- Closes each end of a magnet rotor and supports the edge of its bandage; speeds to 6,000 rpm.
- Datum: the end face of the rotor core. The magnets round it reach 52 mm across.
- Presses on a knurled shaft seat, 22 mm before knurling. One plate also bears on a 27 mm collar, which begins 3 mm from the datum.
- Glass tape, 0.25 mm thick, runs from the magnets onto the plate. A ring with a bore of 50.5 mm then slides over the tape and covers the plate's last 2.8 mm; its 0.8 mm lip closes over the end.
- Plate and ring together stay within 8.5 mm of the datum.
- Two a motor: 40,000 a year.

The tape needs a smooth way down from the magnets to a place where its edge can be trapped. The plate starts at 52 mm, level with the magnets, for 1.5 mm. A 45° cone then leads to a rim of 50 mm, which with 0.25 mm of tape each side fills the ring's 50.5 mm bore.

The rim ends 6.5 mm from the core, and the ring's lip makes it 7.3 mm, inside the 8.5 mm allowed.

The web is 3 mm thick, which meets the collar exactly. Beyond it the plate is hollowed to 45 mm, which clears the collar and leaves a rim 2.5 mm thick. The bore is 21.97 mm, so the raised knurl bites.

Aluminium 6061-T6 is not magnetic; steel would short the magnets' ends. A plain round shape is turned from bar without a tool of its own.

The model, in CadQuery:

```python
"""End plate."""

import cadquery as cq

ROTOR_D = 52
PLATE_T, PLATE_RIM_D, PLATE_RIM_BORE, PLATE_H = 3, 50, 45, 6.5
RING_L, RING_LIP = 3.6, 0.8
TIGHT = 0.03  # the bore is so far under the seat's size before knurling; the knurl's crests add 0.3
SEAT_D = 22

RIM_FROM = PLATE_H + RING_LIP - RING_L - 1.2  # where the end plate's cone meets its rim

bore, rim, inner = (SEAT_D - TIGHT) / 2, PLATE_RIM_D / 2, PLATE_RIM_BORE / 2

result = (
    cq.Workplane("XZ")
    .polyline([
        (bore, 0.4),
        (bore + 0.4, 0),
        (ROTOR_D / 2, 0),
        (ROTOR_D / 2, RIM_FROM - 1),
        (rim, RIM_FROM),
        (rim, PLATE_H),
        (inner, PLATE_H),
        (inner, PLATE_T),
        (bore + 0.4, PLATE_T),
        (bore, PLATE_T - 0.4),
    ])
    .close()
    .revolve(360, (0, 0, 0), (0, 1, 0))
)
```
